Spray liquid must not slosh out of a drone's filler, which is opened for every tankful. The seal lies inside a screw cap, in a recess 84 mm in diameter and 6 mm deep, and should stay there when the cap comes off. It closes on the top of a moulded HDPE neck, flat out to 77 mm in diameter but not machined. A strainer's rim, 66 mm in diameter and 1.5 mm high, rests on the same face; its 60 mm basket hangs in the neck's 62 mm mouth, so the rim can lie 1 mm off centre. The cap has 0.4 mm of play all round on the neck. The thread has 5 mm pitch and is tightened by hand with about 2 N m; it should come tight with a gap of 2.1 mm between cap and neck. 240 pieces a year.

A hand gives little clamping force here. With 2 N m, and a friction coefficient of 0.25 near 40 mm radius in both thread and seal, it is about 2 / (2 × 0.25 × 0.04 + 0.0008) = 96 N. Spread over the sealing ring's 810 mm² that is only 0.12 MPa. Solid rubber would hardly follow an unmachined neck at that pressure, so I use closed-cell foam.

It is a plain ring cut from 3 mm sheet by laser. In the 2.1 mm gap it is squeezed by 30 %, and the strainer's 1.5 mm rim stays clear of the cap.

The bore is 70 mm, so the ring passes outside the strainer's rim and seals on the neck itself, on a band 3.5 mm wide. Strainer and cap can shift 1.4 mm against each other. A 67 mm bore would clear a centred rim by only 0.5 mm, so up to 0.9 mm of the foam could land on the rim and be crushed to 0.6 mm; the 70 mm bore still clears it by 0.6 mm. The outside is 84.6 mm, slightly larger than the recess, so the gasket stays in the cap without glue.

The model, in OpenSCAD:

```openscad
// Cap gasket. Closed-cell sponge, which follows the moulded neck under a hand's torque.

$fn = 192;

FILLER_D = 79;
RIB_H = 2;
RIB_PLAY = 0.4;
GASKET_T = 3;
STRAINER_RIM = 66;

eps = 0.01;

// The radii of a cap's bore and of its thread's root.
function cap_bore(neck) = [neck / 2 + RIB_PLAY, neck / 2 + RIB_PLAY + RIB_H];

bore = STRAINER_RIM + 4;  // clears the rim even when strainer and cap lie 1.4 mm off each other's centre
outside = 2 * cap_bore(FILLER_D)[1] + 0.8;
height = GASKET_T;

difference() {
    cylinder(d = outside, h = height);
    translate([0, 0, -eps])
        cylinder(d = bore, h = height + 2 * eps);
}
```
